In a robot's wrist joint a strain-wave gear has to turn an output ring, and the link between them is yours. Heights are from the joint's plane.

The gear's thin cup is 28.2 mm across and ends at 28 mm in a boss of 18 mm, which stands 1.5 mm proud of it, with six holes for M3 on a 12 mm circle. Round its open end stands the fixed gear ring, 40 mm across, whose screw heads reach 17 mm. The output ring offers a recess 54.54 mm across with its floor at 12.5 mm, and eight M2.5 threads on a 49 mm circle. A 6 mm tube for the cable is fixed in the centre and turns with your part. Stay under 34 mm.

Torque peaks at 11 N m; a bearing elsewhere takes the side loads. Grease must stay in. Ten a year.

Torque has to climb from a wide ring to a small boss over a fixed gear, so the part becomes a stepped hat. I turn it from 7075, for the sake of short threads in thin sections.

The brim, 54.5 mm across, sits in the output ring's recess, and eight M2.5 screws hold it at 56 N each. Its web is 1.9 mm thick and passes 1.1 mm over the fixed screw heads. The crown is bored to 30.2 mm, 1 mm clear of the cup, with a 2 mm wall; 11 N m load that with under 4 MPa, so machining sets it.

The cup's boss is centred in a recess 0.8 mm deep. Six M3 screws on so small a circle see 11 / (6 x 0.006) = 306 N each, which friction carries only with 2 kN of preload, so they must be high-strength. A hub on top gives them 4.5 mm of thread and holds the bonded tube. Those six threads run right through the crown, and the brim meets the output ring metal to metal, so the shape alone doesn't keep the grease in: the M3 screws go in with threadlocker, and the brim on a thin bead of sealant inside its screws.

The part in OpenSCAD (millimetres):

```openscad
// Wrist output flange.

$fn = 96;
eps = 0.01;

// An arm actuator
seat = 58;  // diameter of the actuator
seat_l = 14;  // length of each half at that diameter
screws = 4;  // on each side of the joint

// A strain-wave set and a slim crossed-roller bearing: size 11, CRBT 305 A
cup = [14.1, 18.5];  // flexspline: radius, length from the ring gear's seat
boss_d = 18;  // of the flexspline: outside
boss_screws = [6, 6, 3];  // radius, count, thread
roller_d = 41;  // outside
rim_circle = 24.5;

gear_seat_z = 9.5;
bend_pilot = 1.5;
bend_cover_z = [18.1, 20];
bend_rim = 1.75;
sleeve_tube = 6;
rim_hole = 2.9;  // clearance for M2.5

r = seat / 2 - bend_rim;
bore = roller_d / 2;
z0 = seat_l - bend_pilot;
ceiling = bend_cover_z[0];
z1 = bend_cover_z[1];
seat_z = gear_seat_z + cup[1];
top = seat_z + 1.5 * boss_screws[2];
room = cup[0] + 1;
boss = boss_d / 2;
tube = sleeve_tube / 2 + 0.05;

function xy(p) = [p[0], p[1]];
function toward(p, q, c) = xy(p) + c * (xy(q) - xy(p)) / norm(xy(q) - xy(p));

// The points of a profile of [r, z] and [r, z, chamfer].
function chamfered(profile) = let (n = len(profile)) [
    for (i = [0 : n - 1])
        let (p = profile[i])
        for (q = len(p) > 2 ? [profile[(i + n - 1) % n], profile[(i + 1) % n]] : [p])
            len(p) > 2 ? toward(p, q, p[2]) : p
];

// Revolves a profile about z.
module turn(profile) {
    rotate_extrude() polygon(chamfered(profile));
}

// Through holes on a bolt circle, down from z.
module drill(circle_r, count, z, d, depth, start = 0) {
    for (k = [0 : count - 1])
        rotate([0, 0, start + 360 * k / count])
            translate([circle_r, 0, z - depth - eps])
                cylinder(d = d, h = depth + 2 * eps);
}

// Takes the torque from the flexspline to the output ring, and closes the gear's room.
module bend_cover() {
    difference() {
        turn([
            [bore, z0, 0.2], [r, z0, 0.3], [r, z1, 0.2],
            [room + 2, z1], [room + 2, seat_z + 1.5, 0.5],
            [boss + 1, seat_z + 1.5], [boss + 1, top, 0.4],
            [tube, top], [tube, seat_z],
            [boss + 0.02, seat_z], [boss + 0.02, seat_z - 0.8, 0.2],
            [room, seat_z - 0.8], [room, ceiling], [bore, ceiling]
        ]);
        drill(rim_circle, 2 * screws, z1, rim_hole, z1 - z0, 90 / screws);
        drill(boss_screws[0], boss_screws[1], top, boss_screws[2], top - seat_z);
    }
}

bend_cover();
```
